A stepping dispenser meters by when its pawl is let out. This rotating piece holds the pawl back, then frees it. z = 0 is the shelf it turns on; front is −90°.

- The pawl is 3 mm wide and slides down inside a radius of 9.9 mm. It must swing out at the front below z = 6.95, 7.95, 8.95, 9.95 or 10.95. These five settings lie 30° apart, from −90° to −210°.
- The shelf is 2.5 mm thick with a Ø7.2 hole. Below it a disc must turn with this piece. The disc's socket ends at z = −5.3 in a 1.3 mm floor, which a 2.9 mm tapping screw holds against this piece.
- A sleeve of radius 10.0 to 11.1 mm drives it from z = 15.5, through keyways 30.8° wide at 0° and 20.8° at 150°.
- A Ø6.5 return spring stands at z = 1.8.
- The button's carrier, a ring of Ø7.2 to 9.1, lands at z = 6 with up to 50 N.
- Rack teeth pass 11.7 mm from the axis.

Quantity: 20,000 a year.

A cup answers this: its wall holds the pawl in, and five notches in the wall let it out. Steel slides on the wall and the base turns on plastic, so it is moulded in acetal.

The wall is 1 mm thick and 15.5 mm high. Each notch is 30° wide, about 5.1 mm across inside, which leaves the 3 mm pawl a millimetre a side. The notches' upper edges rise by 1 mm from one to the next. They run down through the edge of the floor, so that fingers of the mould can form them from below without slides.

A ring-shaped boss ends at z = 6 and stops the carrier. The two rings share 24 mm², so 50 N gives 2 MPa. The return spring stands inside the boss on a 1.8 mm floor.

The Ø7 hub has a flat 2.6 mm from the axis to drive the disc, and a pilot hole for the screw. Two unequal keys, 4 mm high, take the sleeve's turn.

The model, in OpenSCAD:

```openscad
// Dose cam. A cup whose wall has a notch for each dose.
// The part's z = 0 is the top of the shelf. SHELF, STROKE_END, CAM_Z and NOTCH_Z
// count from the underside of the dispenser's foot.

$fn = 144;
eps = 0.01;

DRAFT = 0.6;
SLOPE = tan(DRAFT);
PITCH = 1;
SETTINGS = 5;
CLICK = 30;  // degrees a click
SHELF = 95;
SHELF_T = 2.5;
KEYS = [[0, 30], [150, 20]];  // direction and width; they fit one way
KEY_H = 4;
PILOT_D = 2.3;
STROKE_END = 101;  // where the pawl leaves the tooth that it drove
CAM_Z = SHELF + SHELF_T;
CAM_R = 10.9;
CAM_WALL = 1;
CAM_H = 15.5;
CAM_FLOOR = 1.8;
HUB_D = 7;
HUB_L = 5.3;
HUB_FLAT = 2.6;
BOSS_H = 6;
SEAT_D = 6.9;
SEAT_OUT = 9.4;
NOTCH_Z = STROKE_END + 2.45;  // a notch's edge lies its number of teeth above this

inner = CAM_R - CAM_WALL;
lean = CAM_H * SLOPE;

// A piece of a ring about Z, centred on a direction.
module sector(r0, r1, z0, z1, direction, width) {
    rotate([0, 0, direction - width / 2])
        rotate_extrude(angle = width)
            translate([r0, z0])
                square([r1 - r0, z1 - z0]);
}

module cup() {
    rotate_extrude()
        polygon([
            [PILOT_D / 2, -HUB_L],
            [HUB_D / 2 - 0.4, -HUB_L],
            [HUB_D / 2, 0.4 - HUB_L],
            [HUB_D / 2, 0],
            [CAM_R, 0],
            [CAM_R + lean, CAM_H],
            [inner + lean, CAM_H],
            [inner, CAM_FLOOR],
            [SEAT_OUT / 2 + 0.2, CAM_FLOOR],
            [SEAT_OUT / 2 + 0.1, BOSS_H],
            [SEAT_D / 2 + 0.1, BOSS_H],
            [SEAT_D / 2, CAM_FLOOR],
            [2.4, CAM_FLOOR],
            [2.3, CAM_FLOOR + 3],
            [PILOT_D / 2, CAM_FLOOR + 3]
        ]);
}

module notches() {
    for (i = [0 : SETTINGS - 1]) {
        // each notch runs on into its taller neighbour
        lap = i < SETTINGS - 1 ? CLICK / 2 : 0;
        sector(inner - 1, CAM_R + 1, -eps, NOTCH_Z + (i + 1) * PITCH - CAM_Z,
               -90 - i * CLICK - lap / 2, CLICK + lap);
    }
}

module keys() {
    for (key = KEYS)
        sector(inner + lean, CAM_R + lean, CAM_H - eps, CAM_H + KEY_H, key[0], key[1]);
}

module hub_flat() {
    translate([HUB_FLAT, -HUB_D / 2, -HUB_L - eps])
        cube([2, HUB_D, HUB_L - SHELF_T + eps]);
}

difference() {
    union() {
        cup();
        keys();
    }
    notches();
    hub_flat();
}
```
